- Sits on the drive shaft of a hand-operated 10 kV switch. It pushes the blades open and on to earth; on closing it runs ahead of them and at last frees them.
- Datum: the shaft's axis, switch closed, seen from the front; angles run anticlockwise from the right. The crank turns 120 degrees clockwise to earth.
- Shaft: 25 mm.
- Blades: driven by a 12 mm pin on a radius of 40 mm, at 190 degrees. On closing they lag by up to 56 degrees.
- A pawl holds them back. Its tip rests at 90 degrees on a radius of 52 mm, and must be lifted to 60 mm, 2 degrees before closed.
- A fixed 20 mm pillar stands at 270 degrees on a radius of 35 mm.
- Axial room: 8 mm.
- Load if the blades jam: 129 N m by hand and 37 by spring.
- 400 a year.

All its work lies in one plane, so the crank is a laser-cut plate of 6 mm S355, welded to the shaft and zinc plated with it.

A curved slot, 12.6 mm wide, takes the blades' pin. One end pushes the pin directly, metal on metal. The slot gives about 60 degrees of free travel, enough for the lag of 56. If the blades jam, the pin presses with 166/0.04 = 4,150 N: 4,150/(12 x 6) = 58 MPa. Behind that end 17 mm of steel remain.

The rim's radius is 51.5 mm, so the resting pawl clears it by 0.5 mm. A lobe climbs from there to 60 mm between 112 and 92 degrees. Its top thus reaches the pawl 2 degrees before closed.

A full disc would strike the pillar. The plate is a sector from 75 to 225 degrees, and elsewhere only a hub of 40 mm, which passes the pillar with 5 mm to spare.

CAD program (OpenSCAD, mm):

```openscad
// Drive crank. The end of its slot drives the blades open and on to earth, metal on metal.
// On closing it runs ahead of them, and its lobe lifts the closing pawl.

$fn = 360;

SWITCH_STEP = 60;
SHAFT_D = 25;
HUB_D = 40;
RATCHET_R = [52, 60];
RATCHET_SPAN = [75, 225];
LOBE_SPAN = [92, 112];
DOG_D = 12;
DOG_R = 40;
DOG_ANGLES = [85, 190];
CRANK_T = 6;
ORIGIN = [0, 0];
eps = 0.01;

root = RATCHET_R[0];
rim = RATCHET_R[1];
start = RATCHET_SPAN[0];
end = RATCHET_SPAN[1];
top = LOBE_SPAN[0];
foot = LOBE_SPAN[1];
play = 0.3 / DOG_R * 180 / PI;

function polar(radius, angle) = radius * [cos(angle), sin(angle)];

function arc(radius, start, end) =
    let (steps = ceil(abs(end - start) * $fn / 360))
    [for (i = [0:steps]) polar(radius, start + (end - start) * i / steps)];

module slot_arc(radius, start, end, width) {
    polygon(concat(
        arc(radius + width / 2, start, end),
        arc(radius - width / 2, end, start)
    ));
    for (angle = [start, end])
        rotate(angle)
            translate([radius, 0])
                circle(d = width);
}

module profile() {
    difference() {
        union() {
            circle(d = HUB_D);
            polygon(concat(
                [ORIGIN],
                arc(rim, start, top),
                arc(root - 0.5, foot, end)
            ));
        }
        slot_arc(DOG_R, DOG_ANGLES[1] - SWITCH_STEP, DOG_ANGLES[1] - play, DOG_D + 0.6);
        circle(r = SHAFT_D / 2 + 0.1);
    }
}

rotate([90, 0, 0])
    linear_extrude(CRANK_T)
        profile();
```
